- Closes the outer side and the tip of a small robot's forearm. The tip serves as a fixed hand.
- Datum: forearm centre line at elbow height; x outward, z up.
- It fits between two flat cheeks with inner faces 24.5 apart. Their edges run through (x, z) = (16.5, -25.5), (16.5, -132), (6, -142) and (-16, -136).
- M2.5 screws come through each cheek at (10.5, -46), (10.5, -124) and (-2.1, -133.7). The gap between the cheeks stays open on the inner side, but is too narrow to hold loose nuts in.
- Above z = -22.5 is the elbow.
- Load: presses on a 50 g object; in a fall the robot's 22.1 N can rest on the tip.
- Children handle it.
- 2,000 a year, with no mould or die.

Three flat facets follow the cheeks' edges, so the cover is a single strip of 1.5 mm 5052-H32, laser cut and folded. The last facet hooks inward and gives the hand its tip.

It is screwed through three tabs a side, each 10 mm wide and 11 mm deep, folded to lie on the cheeks' inner faces. Pressed-in M2.5 nuts make the threads, because loose nuts could not be held in the narrow gap. Reliefs 1.5 mm wide beside each tab keep its fold from tearing the facet.

The tabs are folded first. The facets come after, the tip's bend before the upper one, with a punch 20 mm wide that stands between the tabs. In the other order the long facet would lean over the tip's tabs, in the punch's way.

The nuts set the tabs' size: their centres need 4.8 mm to an edge. Tabs 9 mm wide and 10 mm deep would leave 4.5 mm to the sides and 4 mm to the end; these leave 5 mm to each.

The cheeks' screws put the holes close to the tabs' bends. Cut to the nut's 4.2 mm, their edges would lie 0.9 mm from the bend, where 3 mm would keep them round. The laser therefore cuts them to 2.5 mm, and they are opened to 4.2 mm after the last fold. Only then are the nuts pressed in, because they leave 18.5 mm between them, too little for the punch.

The laser leaves every edge square, and children handle the hand. The blank is therefore deburred and its cut edges rounded to about 0.3 mm before it is folded. The nuts' holes are opened later, and so keep the sharp rims that the nuts need.

With 22.1 N in the middle of the tip, the facet spans 24.5 mm between the cheeks: 22.1 x 24.5 / 4 = 135 N mm. Its section of 19.6 x 1.5 mm gives 18 MPa.

CAD program (FreeCAD, mm):

```python
"""Hand cover."""

import math
import FreeCAD as App
import Part
from FreeCAD import Vector

T = 1.5
M25 = 2.5
CLINCH = {M25: (4.2, 0.9, 6.3, 1.5)}  # self-clinching nuts: shank and its length, body and its height
M25_NUT = CLINCH[M25][0]  # their holes
RELIEF = 1.5
FORE_HALF = 13.75
FORE_X = 16.5
HAND = [(FORE_X, -23), (FORE_X, -132), (6, -142), (-13, -137)]
HAND_TABS, TAB_SCREW = [(0, 23), (0, 101), (2, 10)], 6
UPRIGHT = App.Rotation(Vector(1, 0, 0), 90)


def front():
    return App.Placement(Vector(0, 0, 0), UPRIGHT)


def facet(start, end):
    """The plane of one facet of a section drawn on the front: x across the strip, y from start to end."""
    a, b = Vector(start[0], 0, start[1]), Vector(end[0], 0, end[1])
    x_dir, y_dir = Vector(0, -1, 0), (b - a).normalize()
    return App.Placement(a, App.Rotation(x_dir, y_dir, x_dir.cross(y_dir), "ZXY"))


def across(face, along):
    """The plane of a section through a facet: x across it, y out of it."""
    return face * App.Placement(Vector(0, along, 0), UPRIGHT)


def outline(*stations):
    """A closed outline: a station of one point is a sharp corner, one of three points an arc."""
    edges = []
    for before, here in zip(stations[-1:] + stations, stations):
        if (here[0] - before[-1]).Length > 1e-6:
            edges.append(Part.LineSegment(before[-1], here[0]).toShape())
        if len(here) == 3:
            edges.append(Part.Arc(*here).toShape())
    return Part.Face(Part.Wire(edges))


def bend(before, p, after, r):
    """The arc of radius r that rounds the corner p."""
    a, b = (before - p).normalize(), (after - p).normalize()
    angle = a.getAngle(b) / 2
    reach = r / math.tan(angle)
    return [p + a * reach, p + (a + b).normalize() * (r / math.sin(angle) - r), p + b * reach]


def strip(points, t=T):
    """The section of a folded strip. The points run clockwise on its outer face, the metal inside the bends."""
    outer = [Vector(x, y, 0) for x, y in points]
    ways = [(b - a).normalize() for a, b in zip(outer, outer[1:])]
    inward = [Vector(w.y, -w.x, 0) for w in ways]
    shifts = [inward[0]]
    shifts += [(a + b) * (1 / (1 + a.dot(b))) for a, b in zip(inward, inward[1:])]
    shifts.append(inward[-1])
    inner = [p + s * t for p, s in zip(outer, shifts)]

    def side(p, r):
        bends = [bend(p[k - 1], p[k], p[k + 1], r) for k in range(1, len(p) - 1)]
        return [[p[0]], *bends, [p[-1]]]

    return outline(*side(outer, 2 * t), *side(inner[::-1], t))


def channel(half, web, tips, t=T):
    """The section of a U: its web's outer face lies at web, and its legs reach to tips."""
    return strip([(-half, tips), (-half, web), (half, web), (half, tips)], t)


def extrude(plane, section, low, high):
    """A section set on plane and extruded from low to high along its normal."""
    solid = section.translated(Vector(0, 0, low)).extrude(Vector(0, 0, high - low))
    return solid.transformed(plane.toMatrix())


def hand_screws():
    """Where the cheeks are screwed to the cover's tabs, as x and z."""
    points = [facet(*HAND[k:k + 2]).multVec(Vector(0, along, -TAB_SCREW)) for k, along in HAND_TABS]
    return [(p.x, p.z) for p in points]


half, tab = FORE_HALF - T, 5  # a nut's centre needs 4.8 to the tab's sides and end
flat = half - 2 * T
cover = extrude(front(), strip(HAND), -half, half)  # the blank's cut edges are rounded to about 0.3 before it is folded
for k, along in HAND_TABS:
    face, a, b = facet(*HAND[k:k + 2]), along - tab, along + tab
    end = flat - 1 + RELIEF / 2
    for s in (1, -1):
        notch = [
            [(half + 1, a - RELIEF)],
            [(end, a - RELIEF), (flat - 1, a - RELIEF / 2), (end, a)],
            [(flat, a)],
            [(flat, b)],
            [(end, b), (flat - 1, b + RELIEF / 2), (end, b + RELIEF)],
            [(half + 1, b + RELIEF)],
        ]
        section = outline(*([Vector(s * x, y, 0) for x, y in station] for station in notch))
        cover = cover.cut(extrude(face, section, -T, 0))
    cover = cover.fuse(extrude(across(face, along), channel(half, 0, -TAB_SCREW - tab), -tab, tab)).removeSplitter()
for x, z in hand_screws():  # cut to 2.5, and opened after the last fold
    cover = cover.cut(Part.makeCylinder(M25_NUT / 2, 2 * half + 2, Vector(x, -half - 1, z), Vector(0, 1, 0)))

result = cover
Part.show(result)
```
